Three D-sub connectors sit in the front of a moving carriage, and this part finishes that face and shuts the wiring behind it. The face is 180 mm wide and 20 high; from its lower edge and middle, the shells come through at x -39 (9 ways), 0 (15) and 39 (9), z 9.2, with M3 studs 25.0, 33.3 and 25.0 mm apart, and M3 threads wait at x ±69.5, z 8. The connectors' flanges, 1 mm thick, lie flush in a recess in the face, and the face's lower edge has a 1.2 mm chamfer. The wiring bays are open below, from 6.5 to 17 mm behind the face, and a fixed ledge passes 8 mm under the carriage. Customers plug cables in by hand, in a clean room; we need 300 a year.

One bent sheet can do both jobs: a front with the openings, and a lip folded back under the carriage. I laser-cut it from 1.5 mm 5052-H32, which bends without cracking at an inside radius of 1.5 mm.

The lip reaches 18.5 mm behind the face and so covers the bays, which end at 17. It hangs 1.5 mm down and leaves 6.5 mm to the ledge. The front is 19.4 mm high, 0.6 less than the face, so it can't stand above the carriage's wall and hold off what lies there.

Each D-shaped opening is at least 0.3 mm larger than its shell all round, and the stud holes are 3.4 mm, so the connectors find their own place. The connectors' posts clamp the panel in the middle, and one screw near each end holds the rest. A cable plugged in presses the connector's flange against the carriage; when it is pulled out, the posts hold the flange through the panel.

The part in FreeCAD (millimetres):

```python
"""Connector panel."""

import math

import FreeCAD as App
import Part
from FreeCAD import Vector

CLEAR = {2: 2.4, 3: 3.4, 4: 4.5, 6: 6.6}


def row(count, pitch):
    return [(i - (count - 1) / 2) * pitch for i in range(count)]


SEAT_Z = 36
GUIDE_H = 24
CARRIAGE = 180
HEIGHT = 90
TOP_RIM = 10
WALL_H = HEIGHT - TOP_RIM - SEAT_Z - GUIDE_H
PANEL_T = 1.5
PANEL_H = WALL_H - 0.6
PANEL_LIP = 20
PANEL_HOLES = [(x, 8) for x in row(2, 139)]
DSUB = {9: (25, 30.8, 17.8), 15: (33.3, 39.1, 26.1)}  # fixing centres, flange, shell
DSUB_X = 39
DSUB_Z = 9.2
SHELL_H = 9.2
SHELL_PLAY = 0.3
PORTS = [(-DSUB_X, 9), (0, 15), (DSUB_X, 9)]  # motor, encoder, thermistor
POST_HOLES = [(x + u, DSUB_Z) for x, ways in PORTS for u in row(2, DSUB[ways][0])]

CUT_Y = -2 * PANEL_T  # the cutters stand proud of both sides of the panel
CUT_L = 3 * PANEL_T


def d_shape(ways, grow=0):
    slope = math.radians(80)
    h = SHELL_H / 2 + grow
    side = (DSUB[ways][2] + 1) / 2 + grow / math.sin(slope)
    top = side + grow / math.tan(slope)
    bottom = side - (SHELL_H + grow) / math.tan(slope)
    points = [(-bottom, -h), (bottom, -h), (top, h), (-top, h), (-bottom, -h)]
    outline = Part.makePolygon([Vector(x, CUT_Y, z) for x, z in points])
    shape = Part.Face(outline).extrude(Vector(0, CUT_L, 0))
    corners = [e for e in shape.Edges if e.BoundBox.YLength > CUT_L / 2]
    return shape.makeFillet(2.6 + grow, corners)


def panel_openings():
    openings = [d_shape(ways, SHELL_PLAY).translated(Vector(x, 0, DSUB_Z)) for x, ways in PORTS]
    for x, z in POST_HOLES + PANEL_HOLES:
        openings.append(Part.makeCylinder(CLEAR[3] / 2, CUT_L, Vector(x, CUT_Y, z), Vector(0, 1, 0)))
    return openings


def at(y, z):
    return Vector(-CARRIAGE / 2, y, z)


# the lip shuts the wiring bay from below
t, lip = PANEL_T, PANEL_LIP - PANEL_T
inner = t - t * math.sqrt(0.5)  # middle of the inside bend
outer = t - 2 * t * math.sqrt(0.5)  # middle of the outside bend
section = Part.Wire([
    Part.LineSegment(at(t, -t), at(lip, -t)).toShape(),
    Part.LineSegment(at(lip, -t), at(lip, 0)).toShape(),
    Part.LineSegment(at(lip, 0), at(t, 0)).toShape(),
    Part.Arc(at(t, 0), at(inner, inner), at(0, t)).toShape(),
    Part.LineSegment(at(0, t), at(0, PANEL_H)).toShape(),
    Part.LineSegment(at(0, PANEL_H), at(-t, PANEL_H)).toShape(),
    Part.LineSegment(at(-t, PANEL_H), at(-t, t)).toShape(),
    Part.Arc(at(-t, t), at(outer, outer), at(t, -t)).toShape(),
])
panel = Part.Face(section).extrude(Vector(CARRIAGE, 0, 0))
panel = panel.cut(panel_openings())

result = panel
Part.show(result)
```
